Each arm of a spraying drone folds sideways at a joint. This is the inboard half. From the joint face on the tube's axis, x points outboard, y across, z up.

- Inboard arm tube: 40 mm outside, ending at x = -10, with a 4.1 mm rivet hole underneath at x = -25.
- Hinge axis: vertical at (0, -25). The other half's knuckle has a 6 mm radius and is 28 mm high over its bushes. It swings 135° clockwise from above and must stop there.
- Pin: 5 mm, with an 8 mm head above the knuckle and an M4 nut below. A flat on the head, facing inboard at z = 17, must be blocked from turning.
- A tongue 6 mm high and 2.5 mm long enters at y = 16.5 to 25.
- A claw 22 mm wide pulls outboard with 1.6 kN on a face at x = -10. Its tip reaches in to y = 23.5 and lifts to at least 28.2.
- A cable grommet needs a 26 mm bore.
- Thrust: 150 N, and 46 N m of bending.

1,200 a year.

Tube clamp, fork and lock face must keep their positions to one another, so all are milled from one block of 6061-T6 and anodised.

The flange is 48 mm high. Its edge lies 24 mm from the axis, so 46 N m asks 1.9 kN of pin and claw together.

The fork's gap is 28.3 mm for the 28 mm knuckle, between cheeks about 6 mm thick. Its floor, 6.2 mm behind the pin, stops the folded arm. The upper cheek is bored 8 mm for the pin's head, and an M3 set screw from the back bears on the flat.

The lock's ear ends at y = 28, so the lifted claw clears it by at least 0.2 mm. The claw bears on 2.5 × 20 mm: 32 MPa. A 1.5 mm bevel leads it in, and a groove takes the tongue.

The tube sits 38 mm deep in a 44 mm sleeve. One slit and two M3 screws close it; the slit ends in a 5 mm hole to spread the stress. A rivet hole underneath fixes the tube's angle.

CAD program (CadQuery, mm):

```python
"""Fixed half."""

import math
import cadquery as cq

M3_CLEAR, M3_SEAT = 3.4, 6.5
TUBE_D = 40
CLAMP_PLAY, SLIT = 0.05, 1.5
RIVET_D = 4.1
RIVET_X = 25
BOLT_Y = 24.5
SLEEVE_D, SLEEVE_L, WIRE_BORE, WIRE_LIP = 44, 48, 26, 2
FLANGE_T, FLANGE_H, FLANGE_R, FLANGE_BLEND, FLANGE_BACK = 5, 48, 8, 1.5, 16
BLOCK_L, SIDE_BLEND, SMALL_BLEND = 10, 5.5, 3.2
PIVOT_Y, POST_H, KNUCKLE_R, KNUCKLE_H, KNUCKLE_PLAY = -25, 40, 6, 26, 0.2
LUG_Y, LUG_H, LUG_END, PINCH_X = 28.5, 12, 29, (35, 43)
SAW_D, SAW_Y, SAW_END = 32, 34, 27
RELIEF_X, RELIEF_D = 17.5, 5  # the slit ends in a round hole
PIN_D = 5
PIN_HEAD = 8
SET_SCREW_D = 3
SET_SCREW_Z = 17
BUSH_FLANGE_T = 1
THRUST_Z = KNUCKLE_H / 2 + BUSH_FLANGE_T
FORK_BOTTOM, FORK_TOP = -THRUST_Z, THRUST_Z + 0.3
TONGUE_H = 6
TONGUE_L = 2.5
TONGUE_PLAY = 0.2
EAR_H = 20
HOOK_Y = 28
EAR_Y = 29.7
WEDGE_FOOT = 22.2
HOOK_LEAD = 1.5


def lugged(diameter, lugs, blend):
    """A sleeve's outline with lugs (how far out, to either side, and how wide) blended into it."""
    outline = cq.Sketch().circle(diameter / 2)
    for reach, width in lugs:
        outline = outline.push([(reach / 2, 0)]).rect(abs(reach), width)
    return (
        outline.reset()
        .clean()
        .vertices()
        .filter(lambda v: abs(math.hypot(v.X, v.Y) - diameter / 2) < 1e-3 and abs(v.Y) > 1e-3)
        .fillet(blend)
        .reset()
    )


def flange_outline(ear, knuckle):
    """A flange seen along the arm, with the lock's ear and a knuckle of this height."""
    outline = (
        cq.Sketch()
        .push([((SLEEVE_D / 2 - FLANGE_BACK) / 2, 0)])
        .rect(SLEEVE_D / 2 + FLANGE_BACK, FLANGE_H)
        .push([(ear / 2, 0)])
        .rect(ear, EAR_H)
        .push([((PIVOT_Y - KNUCKLE_R) / 2, 0)])
        .rect(KNUCKLE_R - PIVOT_Y, knuckle)
        .reset()
        .clean()
    )
    for y, z, radius in [
        (SLEEVE_D / 2, FLANGE_H / 2, FLANGE_R),
        (SLEEVE_D / 2, EAR_H / 2, SMALL_BLEND - 0.1),
        (-FLANGE_BACK, knuckle / 2, SMALL_BLEND),
        (-FLANGE_BACK, FLANGE_H / 2, min(SMALL_BLEND, (FLANGE_H - knuckle) / 2 - SMALL_BLEND - 0.1)),
    ]:
        outline = (
            outline.vertices()
            .filter(lambda v: abs(v.X - y) < 1e-3 and abs(abs(v.Y) - z) < 1e-3)
            .fillet(radius)
            .reset()
        )
    return outline


# flange and blocks
block = lugged(SLEEVE_D, [(EAR_Y + 1, EAR_H), (PIVOT_Y - KNUCKLE_R, POST_H)], SIDE_BLEND)
half = (
    cq.Workplane("YZ")
    .rect(2 * FLANGE_H, 2 * FLANGE_H)
    .extrude(-FLANGE_T)
    .union(cq.Workplane("YZ").placeSketch(block).extrude(-BLOCK_L))
    .edges(
        cq.selectors.BoxSelector(
            (-FLANGE_T - 0.1, -0.9 * FLANGE_H, -0.9 * FLANGE_H),
            (-FLANGE_T + 0.1, 0.9 * FLANGE_H, 0.9 * FLANGE_H),
        )
    )
    .fillet(FLANGE_BLEND)
    .intersect(cq.Workplane("YZ").placeSketch(flange_outline(HOOK_Y, POST_H)).extrude(-BLOCK_L))
)

# the sleeve, bored for the tube and the wires
half = (
    half.union(
        cq.Workplane("YZ", origin=(-BLOCK_L, 0, 0))
        .placeSketch(lugged(SLEEVE_D, [(LUG_Y, LUG_H)], SIDE_BLEND))
        .extrude(-(SLEEVE_L - BLOCK_L))
    )
    .cut(
        cq.Workplane("XY", origin=(-(BLOCK_L + LUG_END) / 2, WEDGE_FOOT, 0))
        .box(LUG_END - BLOCK_L, LUG_H, FLANGE_H, centered=(True, False, True))
    )
    .faces("<X")
    .workplane(origin=(0, 0, 0))
    .cskHole(TUBE_D + CLAMP_PLAY, TUBE_D + CLAMP_PLAY + 1, 90, SLEEVE_L - BLOCK_L)
    .cut(cq.Workplane("YZ").circle(WIRE_BORE / 2).extrude(-SLEEVE_L))
    .faces(">X")
    .edges(cq.selectors.RadiusNthSelector(-1))
    .fillet(WIRE_LIP)
)

# the slit and its relief
half = half.cut(
    cq.Workplane("XY", origin=(-(SAW_END + SLEEVE_L / 2), SAW_Y, 0))
    .slot2D(SLEEVE_L + SAW_D, SAW_D)
    .extrude(SLIT / 2, both=True)
).cut(
    cq.Workplane("XZ", origin=(-RELIEF_X, WEDGE_FOOT, 0)).circle(RELIEF_D / 2).extrude(RELIEF_D)
)

# the rivet's hole
half = half.cut(
    cq.Workplane("XY", origin=(-RIVET_X, 0, -SLEEVE_D / 2))
    .circle(RIVET_D / 2)
    .extrude(RIVET_D, both=True)
)

# the way of the M3 pinch screws, from their seat: spot face, clearance to the slit, thread beyond
seats = cq.Workplane("XY", origin=(0, 0, LUG_H / 2)).pushPoints([(-x, BOLT_Y) for x in PINCH_X])
half = (
    half.cut(seats.circle(M3_SEAT / 2).extrude(2 * LUG_H))
    .cut(seats.circle(M3_CLEAR / 2).extrude(-LUG_H / 2))
    .cut(seats.circle(1.5).extrude(-2 * LUG_H))
)

half = half.union(
    cq.Workplane("XY", origin=(0, PIVOT_Y, 0)).circle(KNUCKLE_R).extrude(POST_H / 2, both=True)
)

# the room between the fork's cheeks; its floor is the folded stop
half = half.cut(
    cq.Workplane("YZ", origin=(-KNUCKLE_R - KNUCKLE_PLAY, PIVOT_Y, (FORK_TOP + FORK_BOTTOM) / 2))
    .rect(2 * (KNUCKLE_R + SMALL_BLEND) + 1, FORK_TOP - FORK_BOTTOM)
    .extrude(3 * KNUCKLE_R)
    .edges("|X")
    .fillet(SMALL_BLEND)
)

# the pin, its head in the upper cheek, and its set screw
pivot = cq.Workplane("XY", origin=(0, PIVOT_Y, 0))
half = (
    half.cut(pivot.circle(PIN_HEAD / 2).extrude(POST_H / 2))
    .cut(pivot.circle(PIN_D / 2).extrude(-POST_H))
    .cut(
        cq.Workplane("YZ", origin=(-BLOCK_L, PIVOT_Y, SET_SCREW_Z))
        .circle(SET_SCREW_D / 2)
        .extrude(BLOCK_L)
    )
)

# the lead-in for the claw's hook; unless the arm is home, the claw lands on the ear's top and cannot hook in
half = half.cut(
    cq.Workplane("XY")
    .polyline([(-BLOCK_L, HOOK_Y - HOOK_LEAD), (HOOK_LEAD - BLOCK_L, HOOK_Y), (-BLOCK_L, HOOK_Y)])
    .close()
    .extrude(FLANGE_H / 2, both=True)
)

# the groove for the tongue
half = half.cut(
    cq.Workplane("XY", origin=(-(TONGUE_L + 0.5), 0, 0))
    .box(TONGUE_L + 0.5, LUG_Y, TONGUE_H + TONGUE_PLAY, centered=(False, False, True))
)

result = half
```
